A toothed belt runs round a pulley on an upright screw. Its lower edge needs a guide, or the belt will work its way down and off. The guide must come away to free the belt.

- It lies against the pulley's flat lower end, which is 49.8 mm across the tooth tips.
- The screw's end passes through it: Ø10, threaded M10 x 1, reaching 8.5 mm below the pulley.
- A nut 5 mm high and 16 mm across flats clamps it, and needs its full thread.
- The belt stands 1.7 mm above the tooth tips; its edge runs 1 mm above the pulley's end.
- Load: the belt's light sideways drift on the rim, and the nut's clamping force, which passes through the guide and the pulley to the inner rings of the screw's bearings. Dry indoor air.
- Yearly need: 200.

A flat disc does this job, so I cut it by laser from 1.5 mm DC01 and zinc plate it. No turning is needed.

The diameter is 53.5 mm, which puts the rim 1.85 mm outside the tooth tips. The hole is 10.2 mm, so the disc can sit 0.1 mm off centre and the rim still covers the belt's 1.7 mm. The pulley's end backs the disc out to the tips, and only that narrow rim stands free, so thin sheet is stiff enough. Between nut and pulley the steel is only squeezed, and it does not creep and let the bearings loose; the cut edges are deburred so that it lies flat there. It also leaves 8.5 - 1.5 = 7 mm of thread for a nut that needs 5.

CAD program (FreeCAD, mm):

```python
"""Screw pulley flange."""

import FreeCAD as App
import Part
from FreeCAD import Vector

SCREW_FLANGE_D = 53.5
SCREW_FLANGE_HOLE = 10.2
SCREW_FLANGE_T = 1.52

disc = Part.makeCylinder(SCREW_FLANGE_D / 2, SCREW_FLANGE_T)
hole = Part.makeCylinder(SCREW_FLANGE_HOLE / 2, SCREW_FLANGE_T + 2, Vector(0, 0, -1))

result = disc.cut(hole)
Part.show(result)
```
